- Closes a small gear train: it supports the outer end of the middle gear's pin and keeps the last wheel from sliding off its pivot.
- Datum: the last wheel's axis; x outward, with the gears' outer faces at x = 0; y toward the motor.
- Case: two spigots, 1.1 mm in diameter and 1.0 long, at y = 17.6, z = ±4.3. Their shoulders are at x = 0.2.
- Pin: 1.5 in diameter, at y = 9.8, ending at x = 1.55.
- Last wheel: 5.2 in radius over the teeth. A moulding stub may stand on its face out to 3.6 from its axis, and must not rub.
- Load on the pin's end: about 2 N, 4 to 5 at worst.
- The gears run dry, in air of 0 to 40 °C.
- 200,000 pieces a year.

Three points need covering: two spigots and the wheel's edge. So the cover is a rounded triangle, 1.0 mm thick, which wastes no plastic. I mould it in ABS, so that it can be glued to an ABS case.

Two holes of 1.24 mm drop over the spigots and set its place. The inner face then runs 0.2 mm off the gears. The nose ends 4.0 mm from the wheel's axis. It overlaps the teeth by 1.2 mm, enough to keep the wheel on, and stays 0.4 mm clear of the stub.

The pin ends 1.35 mm past the cover's inner face, deeper than the plate is thick, so a boss 3.5 mm in diameter stands on the outside. Its blind hole is 1.45 mm deep, which leaves the pin 0.1 mm of end room, and is 0.015 mm tight on the diameter. With both ends held, the pin can't lean under load.

CAD program (build123d, mm):

```python
"""Tilt cover. It holds the outer end of the idler's pin, and its nose reaches over the tilt wheel and keeps that on the pivot.

The origin is midway between the spigots, on the inner face. Here z points outward (the brief's x), and the wheel's axis is at y = -17.6."""

import math
from build123d import *

def tan(degrees):
    return math.tan(math.radians(degrees))


WALL = 1.0
DRAFT, RIB_DRAFT = 1.0, 0.6
TILT_Y = -38.6
MODULE = 0.4
PINION_TEETH = 14
IDLER_TEETH = 25
WHEEL_TEETH = 24
COVER_NOSE_R = 4.0
AXLE_D = 1.5
AXLE_L = 4.0
AXLE_PRESS = 0.015
AXLE_FLOOR = 0.35
IDLER_Y = TILT_Y + MODULE * (WHEEL_TEETH + IDLER_TEETH) / 2
PINION_Y = IDLER_Y + MODULE * (IDLER_TEETH + PINION_TEETH) / 2
CASE_X = 8.4
COVER_X = 11.4
COVER_RIM = 1.7
SPACER_Z = 4.3
SPIGOT_D = 1.1


def post(x, y, z0, z1, d, draft=RIB_DRAFT):
    """A boss, pin or hole that has diameter d at z0 and narrows toward z1."""
    plane, height = Plane((x, y, z0), z_dir=(0, 0, z1 - z0)), abs(z1 - z0)
    return Solid.make_cone(d / 2, d / 2 - height * tan(draft), height, plane) if draft else Solid.make_cylinder(d / 2, height, plane)


def turned(points):
    """An outline of (radius, z) points, revolved about z."""
    return Solid.revolve(Face(Wire.make_polygon([(r, 0, z) for r, z in points])), 360, Axis.Z)


def axle_seat(floor, mouth):
    """A blind hole for the idler's pin, with a lead-in at its mouth."""
    r, lead = (AXLE_D - AXLE_PRESS) / 2, math.copysign(0.12, floor - mouth)
    return turned([(0, floor), (r, floor), (r, mouth + lead), (r + abs(lead), mouth), (0, mouth)]).translate((0, IDLER_Y - PINION_Y, 0))


spacers, depth = [(-SPACER_Z, 0), (SPACER_Z, 0)], CASE_X + AXLE_FLOOR + AXLE_L + 0.1 - COVER_X
with BuildPart() as cover:
    with BuildSketch():
        Polygon(spacers[0], (0, TILT_Y + COVER_NOSE_R + COVER_RIM - PINION_Y), spacers[1], align=None)
        offset(amount=COVER_RIM)
        with Locations(*spacers):
            Circle(SPIGOT_D / 2 + 0.07, mode=Mode.SUBTRACT)
    extrude(amount=WALL)
    add(post(0, IDLER_Y - PINION_Y, WALL, depth + AXLE_FLOOR, AXLE_D + 2 * WALL, DRAFT))
    add(axle_seat(depth, 0), mode=Mode.SUBTRACT)

result = cover.part
```
